A bench-top kitchen machine stands on rubber feet, and one person must be able to tilt it back and roll it away from the wall. We need the wheel for this, 1,000 a year.

It runs on a stainless shoulder screw: shoulder 8 mm in diameter and 16 mm long, head 13 mm in diameter and 5 mm high. The screw's axis is level, 28 mm above the bench. The shoulder starts at a flat steel face. The lug that holds the screw reaches 11 mm behind the axis and 17.5 mm below it, and must not touch the bench when the machine is tilted. With the machine on its feet, the wheel must be clear of the bench. The screw's head shouldn't stick out of the wheel.

Each wheel takes up to 210 N, at walking pace and for a few metres. Floors and benches are wet and must not be marked.

The lug's lower rear corner is at most 20.7 mm from the axis, and the bench is 28 mm below it. A radius of 25 mm lies between the two: the wheel hangs 3 mm clear when the machine stands, and passes the lug by more than 4 mm when it rolls.

I turn it from acetal bar. Acetal runs dry on stainless steel, doesn't rust and won't mark a bench. The bore is 8.1 mm, for 0.1 mm of play. The hub is 15.6 mm long on the 16 mm shoulder, so tightening the screw can't clamp the wheel. Pressure in the bore is 210 / (8 × 15.6) = 1.7 MPa, which is low for acetal.

The wheel is 21 mm wide. A recess 14 mm across and 5.4 mm deep takes in the screw's head. Both rim edges have a 2 mm radius, and a 0.3 mm chamfer opens the bore at the inner face.

The part in build123d (millimetres):

```python
"""Wheel."""

import math
from build123d import *

WHEEL_D = 50
WHEEL_W = 21
WHEEL_HUB = 15.6


def rounded(rows, inset=0.0):
    """A face through the corners (u, v, radius), moved inward by inset."""
    points, corners, edges = [Vector(r[0], r[1]) for r in rows], [], []
    for a, b, c, row in zip(points[-1:] + points[:-1], points, points[1:] + points[:1], rows):
        u, v = (b - a).normalized(), (c - b).normalized()
        turn = math.atan2(u.cross(v).Z, u.dot(v))
        b = b + (Vector(-u.Y, u.X) + Vector(-v.Y, v.X)) * (inset / (1 + u.dot(v)))
        r = max(row[2] - math.copysign(1, turn) * inset, 0) if len(row) > 2 and row[2] else 0
        t = r * math.tan(abs(turn) / 2)
        corners.append((b - u * t, u, b + v * t))
    for (p, u, q), following in zip(corners, corners[1:] + corners[:1]):
        if (q - p).length > 1e-6:
            edges.append(Edge.make_tangent_arc(p, u, q))
        if (following[0] - q).length > 1e-6:
            edges.append(Edge.make_line(q, following[0]))
    return Face(Wire(edges))


def turned(rows, mode=Mode.ADD):
    """Revolves an outline of (radius, z) about z."""
    return revolve(Plane.XZ * rounded(rows), Axis.Z, mode=mode)


WHEEL = [(4.05, 0.3), (4.35, 0), (WHEEL_D / 2, 0, 2), (WHEEL_D / 2, WHEEL_W, 2), (7, WHEEL_W), (7, WHEEL_HUB), (4.05, WHEEL_HUB)]

with BuildPart() as wheel:
    turned(WHEEL)

result = wheel.part
```
